- Soft bed under a rack of 50 ml conical tubes on a mixer's circling tray.
- Datum: the tray's floor, 281 × 179 mm inside, with rims 17.5 mm high.
- Screw heads stand on the floor: four of 10.5 mm diameter, 3.3 mm high, at ±105, ±74 mm from the centre; four of 9.5 mm, 2.75 mm high, at ±17, ±17 mm.
- A 264 × 170 mm rack rests on top. Up to 15 tube tips are pressed about 15 mm into the bed, with 100 N in all.
- Must stay put at 14 g sideways, yet come out by hand for rinsing, without tools.
- Meets water and 70% ethanol.
- 600 a year.

Foam lets each tip find its own depth, so tubes of slightly different length are all held. At 600 a year the pad is sawn from slab, with no mould.

It is 282 × 180 mm, 1 mm larger than the tray both ways. That squeeze holds it against the shaking without adhesive, and it can still be pulled out. At 38 mm thick it keeps about 23 mm of foam under a tip that has sunk 15 mm, so the tubes don't knock on the metal. It also stands 20.5 mm above the rims, which leaves an edge to grip.

Eight pockets, 16 mm across and 4 mm deep, are routed into the underside over the screw heads. The pad then lies flat on the floor instead of rocking on the screws, and the wide pockets need no careful alignment.

The model, in build123d:

```python
"""Tray pad."""

from math import cos, radians, sin
from build123d import *

UP = (Align.CENTER, Align.CENTER, Align.MIN)


def corners(x, y):
    return [(x, y), (-x, y), (-x, -y), (x, -y)]


def ring(r, count, start=0):
    return [(r * cos(a := radians(start + 360 * k / count)), r * sin(a)) for k in range(count)]


PAD_L, PAD_W, PAD_T = 282, 180, 38  # squeezed 1 between the tray's rims
PAD_POCKET = (16, 4)  # over each screw head
IDLERS = corners(105, 74)
HOLDER_SCREWS = ring(24, 4, 45)

with BuildPart() as pad:
    Box(PAD_L, PAD_W, PAD_T, align=UP)
    with Locations(*IDLERS, *HOLDER_SCREWS):
        Cylinder(PAD_POCKET[0] / 2, PAD_POCKET[1], align=UP, mode=Mode.SUBTRACT)

result = pad.part
```
